Sixty brackets a year join a welding positioner's tilt output to its rotation drive, under a 100 kg payload and 1,815 Nm at the end stops. From the crossing of the axes (x across, y rearward, z up), the 156 mm tilt output ends at y 126, with a 55 mm pilot, an 8 mm dowel 45 mm out at 120°, and ten M10 on 136 mm, 20° apart in arcs about 120° and −60°; the rotation drive's 190 mm flange tops out at z 111.5, its 160 mm body rising through, with sixteen M8 and a 6 mm dowel (146.25°) on 175 mm. Gussets stand outward from x ±106, two welded stop lugs point rearward from x 86, z ±62, an 18 mm bush sits at x 97, z −101, a 12 mm pin comes down at x 70, y 90 through a guide bush that turns with the work plate and reaches down to z 121.5, a cable clamp takes two M5 34 mm apart at −10° about x −70, z −39, and the work plate turns at z 139.

Two flat faces at right angles suit one 10 mm plate, laser-cut and folded into a back plate and a shelf. It is S315MC, a steel for cold forming, since the bend's 8 mm inside radius is too tight for structural plate. Gussets folded from the shelf would strike the press brake's ram, so they are welded in; the bend is 196 mm wide, to pass between them.

Welding pulls plate out of square. Both seats are therefore milled 2 mm deep afterwards, each in one clamping, which leaves a nominal 8 mm under the screws. The tilt seat has a 55 mm pilot bore and a dowel hole. The shelf's 160.2 mm bore lets the drive's body through.

The shelf's nose is rounded to follow the drive's flange, and its top lies 19.5 mm below the work plate, so M8 heads pass; the pin's guide bush, which hangs from the work plate, clears the shelf by 2 mm if the fold is true. The shelf's top is not milled, though, and a fold 1° out lifts it by 110 × tan 1° = 1.9 mm at the bend, which leaves the bush 0.1 mm. After milling, the top is therefore ground down wherever it stands more than 9 mm above the seat in the bush's path, 105 to 123 mm from the rotation axis; that keeps 1 mm free. A tab on the back plate reaches down to carry the 18 mm bush at z −101. The pin's slot in the shelf is 15 mm long and points at the rotation axis: it fixes the angle and forgives 1.5 mm each way in radius.

CAD program (build123d, mm):

```python
"""Swing bracket. Back plate and shelf, folded from one plate; both seats are machined after the gussets and stop lugs are welded on.

The origin lies on the floor under the rotation axis, 404 below the crossing of the axes.
"""

from math import atan2, cos, degrees, radians, sin
from types import SimpleNamespace
from build123d import *

TILT_Z = 404                    # tilt axis above the floor
TILT_MOTOR_Y = 346              # flange face of the tilt motor
ROTATION_MOTOR_Z = 340          # flange face of the rotation motor
LEAD_IN = 0.5                   # chamfer at bores and spigots
EDGE_BREAK = 0.3                # on the plate's cut edges, by hand
WALL_PLAY = 0.2                 # between the rotation drive and the shelf's milled bore
SKIM = 2                        # taken off a welded plate where a drive seats; it cleans up a fold that is 1 degree out
CLEARANCE = {3: 3.4, 5: 5.5, 6: 6.6, 8: 9.0, 10: 11.0}
DOWEL_D = 8
SMALL_DOWEL_D = 6
MODULE = 1
PINION_TEETH = 18
RING_PINS = 40
FLANGE_Z = 151                  # motor side of the case flange
MAIN_BEARING_Z = 144
MAIN_BEARING_SECTION = 13
OUTPUT_SCREWS = 5               # in each of two arcs, M10
FLANGE_BOLTS = 16               # M8
CLOCK_GAP = 6
OUTLET_D = 4
CRANK_BEARING_W = 10


def reducer_size(**size):
    """One frame size of the reducer, with what follows from its catalogue sizes."""
    r = SimpleNamespace(**size)
    r.crank_r = MODULE * (PINION_TEETH + r.spur_teeth) / 2
    r.ratio = 1 + RING_PINS * r.spur_teeth / PINION_TEETH
    r.bearing_d = r.pin_circle + 16
    r.journal_d = r.bearing_d - 2 * MAIN_BEARING_SECTION
    r.pins_from = MAIN_BEARING_Z + r.bearing_w
    r.pins_to = r.pins_from + 2 * r.disc_t + 2
    r.disc_z = (r.pins_from + 0.5, r.pins_to - 0.5 - r.disc_t)
    r.seal_z = r.pins_to + r.bearing_w + OUTLET_D
    r.flange_top = FLANGE_Z + r.flange_t
    r.crank_bearing_z = (r.pins_from - CRANK_BEARING_W, r.pins_to)
    r.bolts = [(r.bolt_circle / 2, 360 * k / FLANGE_BOLTS) for k in range(FLANGE_BOLTS)]
    r.gaps = [(radius, angle + 180 / FLANGE_BOLTS) for radius, angle in r.bolts]
    r.screws = [(r.screw_circle / 2, arc + r.screw_step * (k - OUTPUT_SCREWS // 2)) for arc in (0, 180) for k in range(OUTPUT_SCREWS)]
    return r


TILT = reducer_size(flange_d=222, flange_t=15, bolt_circle=204, spigot_d=188, output_z=220, output_d=156, pilot_d=55,
                    screw_circle=136, screw_step=20, dowel_r=45, clock=-60, spur_teeth=72, pin_circle=154, bearing_w=14, disc_t=11,
                    ring_t=27, hub_d=184, gear_room_d=170, inlet_gap=12, stop_gaps=(7, 8))
ROTATION = reducer_size(flange_d=190, flange_t=24.5, bolt_circle=175, spigot_d=160, output_z=203, output_d=128, pilot_d=40,
                        screw_circle=102, screw_step=22.5, dowel_r=32, clock=0, spur_teeth=54, pin_circle=128, bearing_w=12, disc_t=10,
                        ring_t=27, hub_d=154, gear_room_d=136, inlet_gap=8, stop_gaps=())
PLATE = 10
BEND_R = 8                      # inside; too tight for structural plate, so the plate is S315MC
EDGE_R = 6
BACK_Y = TILT_MOTOR_Y - TILT.output_z - PLATE + SKIM   # front face of the back plate
BACK_SEAT_D = TILT.output_d + 2
SHELF_Z = ROTATION_MOTOR_Z + ROTATION.flange_top - SKIM                        # underside of the shelf
BACK_WIDE, BACK_BOTTOM, BACK_CORNER_R = 244, 322, 10
TAB_X, TAB_BOTTOM = 73, 282
SHELF_NOSE_R, SHELF_BEND_WIDE = 98, 196
SHELF_BORE = ROTATION.spigot_d + WALL_PLAY
GUSSET_X = 106                  # inner faces
GUSSET_FRONT = 4
GUSSET_RELIEF_Y = 100
PIN_D = 12
BUSH_D = 18
TAB_BUSH, TABLE_BUSH = (97, 303), (70, 90)
PIN_SLOT_L = 15
TABLE_SLOT_ANGLE = degrees(atan2(TABLE_BUSH[1], TABLE_BUSH[0]))
CLAMP_SCREW_PITCH = 34
SWING_CLAMP, SWING_CLAMP_TURN = (-70, 365), -10        # (x, z) on the back plate
DOWNWARD = (Align.CENTER, Align.CENTER, Align.MAX)


def polar(radius, angle):
    return radius * cos(radians(angle)), radius * sin(radians(angle))


def on_circle(diameter, count, start=0):
    return [polar(diameter / 2, start + 360 * k / count) for k in range(count)]


def bolt_holes(size):
    return [polar(*bolt) for bolt in size.bolts]


def gap_holes(size, *gaps):
    return [polar(*size.gaps[k]) for k in gaps]


def output_holes(size):
    return [polar(radius, angle + size.clock) for radius, angle in size.screws]


def dowel_hole(size):
    return polar(size.dowel_r, 180 + size.clock)


def clamp_holes(centre, turn):
    return [(centre[0] + u, centre[1] + v) for u, v in on_circle(CLAMP_SCREW_PITCH, 2, turn)]


def outline(corners):
    """A flat outline from corners (x, y) or (x, y, radius)."""
    with BuildSketch() as sketch:
        Polygon(*[corner[:2] for corner in corners], align=None)
        for x, y, radius in (corner for corner in corners if len(corner) == 3):
            fillet(sketch.vertices().sort_by_distance((x, y, 0))[0], radius)
    return sketch.sketch


def bore(d, depth):
    """Cuts a round hole of that depth at each current location."""
    Cylinder(d / 2, depth, align=DOWNWARD, mode=Mode.SUBTRACT)


def lead_in(d, size=LEAD_IN):
    """Chamfers the mouth of a hole at each current location."""
    Cone(d / 2 - size, d / 2 + size, 2 * size, align=DOWNWARD, mode=Mode.SUBTRACT)


def facing(origin, normal, x_dir=(1, 0, 0)):
    return Location(Plane(origin=origin, x_dir=x_dir, z_dir=normal))


def underside(z):
    """A face at that height that looks down; patterns on it are mirrored in y."""
    return facing((0, 0, z), (0, 0, -1))


BEND_LAP = 1                    # a bend runs on past the broken edge of each flat that it joins


def bend_section(centre, quadrant):
    """A quarter ring about centre, in the quadrant that the two signs give; both ends run on into their plates."""
    inner, outer = BEND_R, BEND_R + PLATE
    corners = [(outer, -BEND_LAP), (outer, outer, outer), (-BEND_LAP, outer), (-BEND_LAP, inner), (inner, inner, inner), (inner, -BEND_LAP)]
    return outline([(centre[0] + quadrant[0] * u, centre[1] + quadrant[1] * v, *radius) for u, v, *radius in corners])


def deburred(section, length, direction, above=0):
    """A flat or a bend of a folded plate, with its cut edges above that height broken."""
    with BuildPart() as plate:
        extrude(section, length, dir=direction)
        first, *_, last = plate.faces().sort_by(Axis((0, 0, 0), direction))
        chamfer([edge for edge in first.edges() + last.edges() if edge.center().Z > above], EDGE_BREAK)
    return plate.part


BACK_FRONT = facing((0, BACK_Y, 0), (0, -1, 0))        # patterns on it are given as (x, z)
BACK_REAR = facing((0, BACK_Y + PLATE, TILT_Z), (0, 1, 0))
BACK_TOP = SHELF_Z - BEND_R
SHELF_REAR = BACK_Y - BEND_R
SHELF_X = GUSSET_X + PLATE
BACK_CORNERS = [(-BACK_WIDE / 2, BACK_TOP, BACK_CORNER_R), (-BACK_WIDE / 2, BACK_BOTTOM, BACK_CORNER_R), (TAB_X, BACK_BOTTOM, EDGE_R),
                (TAB_X, TAB_BOTTOM, BACK_CORNER_R), (BACK_WIDE / 2, TAB_BOTTOM, BACK_CORNER_R), (BACK_WIDE / 2, BACK_TOP, BACK_CORNER_R)]
SHELF_HALF = [(SHELF_BEND_WIDE / 2, SHELF_REAR), (SHELF_BEND_WIDE / 2, GUSSET_RELIEF_Y), (SHELF_X, GUSSET_RELIEF_Y), (SHELF_X, GUSSET_FRONT),
              (SHELF_NOSE_R, GUSSET_FRONT), (SHELF_NOSE_R, -SHELF_NOSE_R, SHELF_NOSE_R - 1)]
SHELF_CORNERS = SHELF_HALF + [(-x, *rest) for x, *rest in reversed(SHELF_HALF)]
SWING_CLAMP_HOLES = clamp_holes(SWING_CLAMP, SWING_CLAMP_TURN)

with BuildPart() as bracket:
    add(deburred(BACK_FRONT * outline(BACK_CORNERS), PLATE, (0, 1, 0)))
    add(deburred(Plane.YZ.offset(-SHELF_BEND_WIDE / 2) * bend_section((SHELF_REAR, BACK_TOP), (1, 1)), SHELF_BEND_WIDE, (1, 0, 0)))
    add(deburred(Plane.XY.offset(SHELF_Z) * outline(SHELF_CORNERS), PLATE, (0, 0, 1)))
    # Seat on the tilt output
    with Locations(BACK_REAR):
        bore(BACK_SEAT_D, SKIM)
        with Locations((0, 0, -SKIM)):
            lead_in(TILT.pilot_d)
    with Locations(BACK_FRONT * Pos(0, TILT_Z)):
        bore(TILT.pilot_d, PLATE)
        with Locations(output_holes(TILT)):
            bore(CLEARANCE[10], PLATE)
        with Locations(dowel_hole(TILT)):
            bore(DOWEL_D, PLATE)
    # Zeroing bush; cable clamp
    with Locations(BACK_FRONT):
        with Locations(TAB_BUSH):
            bore(BUSH_D, PLATE)
        with Locations(SWING_CLAMP_HOLES):
            bore(5, PLATE)
    # Seat of the rotation drive and slot for the zeroing pin
    with Locations(underside(SHELF_Z)):
        bore(ROTATION.flange_d + 1, SKIM)
        bore(SHELF_BORE, PLATE)
        with Locations((0, 0, -SKIM)):
            lead_in(SHELF_BORE)
        with Locations(bolt_holes(ROTATION)):
            bore(CLEARANCE[8], PLATE)
    with Locations([(x, y, SHELF_Z + PLATE) for x, y in gap_holes(ROTATION, CLOCK_GAP)]):
        bore(SMALL_DOWEL_D, PLATE)
    with BuildSketch(Plane.XY.offset(SHELF_Z)):
        with Locations(TABLE_BUSH):
            SlotOverall(PIN_SLOT_L, PIN_D, rotation=TABLE_SLOT_ANGLE)
    extrude(amount=PLATE, mode=Mode.SUBTRACT)

result = bracket.part
```
